- Job: lets a crew spin a propeller on and off a drone motor by hand. The motor turns clockwise seen from above.
- Datum: top face of the motor's bell, z = 0; mm.
- Bell: four M3 tapped holes on a 12 circle; button-head screws 6 long, heads 5.7 across. A shaft head, 6.95 across and 1 high, stands in the middle.
- Propeller plug: male M20 x 1.5, left-hand, from z 5.5 to 11.6 when home. Above it are a 20.45 pilot from 13.9 and a 24 mm flange that must seat at 15.2.
- The propeller must not rock or run off centre.
- Loads: 500 N of seating force, 40 N of thrust, 0.98 N m.
- Dusty outdoor use, many changes.
- 150 a year.

Everything that matters here is concentric, so the cup is turned from 6061 in one piece and drilled for its screws. The left-hand thread means that drag on a clockwise propeller tightens it.

Thread, centring and seating are kept apart. The M20 x 1.5 thread runs from 6 to 13.7 mm and only pulls. A 20.5 mm bore above it centres the plug with 0.05 mm of play. The flat rim at 15.2 mm, 24 mm across, takes the flange and stops it rocking.

A 20.2 mm relief below the thread gives the tool its run-out. The seating force runs through the wall above the thread and is highest on the rim's flat: 500 N over 80 mm², about 6 MPa.

The floor is 1.6 mm thick, so 6 mm screws reach 4.4 mm into the bell. An 18.4 mm bore clears their heads, and the 7 mm centre hole locates on the shaft head.

The model, in OpenSCAD:

```openscad
// Release cup CW.

$fn = 96;

M3_CLEAR = 3.2;
LEAD_IN = 0.3;
BELL_PCD = 12;
SHAFT_HEAD_D = 7;
CUP_D = 24;
CUP_BORE = 18.4;
CUP_H = 15.2;
CUP_FLOOR = 1.6;
SPIN_D = 20;
SPIN_PILOT_D = 20.5;
CUP_THREAD_Z = [6, 13.7];
CUP_RELIEF_D = 20.2;
CUP_RELIEF_Z = 3.5;
eps = 0.01;

// A round piece, from the [diameter, height] corners of its section.
module turned(corners) {
    rotate_extrude()
        polygon([for (p = corners) [p[0] / 2, p[1]]]);
}

module cup() {
    low = CUP_THREAD_Z[0];
    high = CUP_THREAD_Z[1];
    c = LEAD_IN;

    difference() {
        turned([
            [SHAFT_HEAD_D, 0],
            [CUP_D - 2 * c, 0],
            [CUP_D, c],
            [CUP_D, CUP_H - c],
            [CUP_D - 2 * c, CUP_H],
            [SPIN_PILOT_D + 2 * c, CUP_H],
            [SPIN_PILOT_D, CUP_H - c],
            [SPIN_PILOT_D, high],
            [SPIN_D, high],
            [SPIN_D, low],
            [CUP_RELIEF_D, low],
            [CUP_RELIEF_D, CUP_RELIEF_Z],
            [CUP_BORE, CUP_RELIEF_Z],
            [CUP_BORE, CUP_FLOOR],
            [SHAFT_HEAD_D, CUP_FLOOR]
        ]);

        for (k = [0:3])
            rotate([0, 0, 45 + 90 * k])
                translate([BELL_PCD / 2, 0, -eps])
                    cylinder(d = M3_CLEAR, h = CUP_FLOOR + 2 * eps);
    }
}

cup();
```
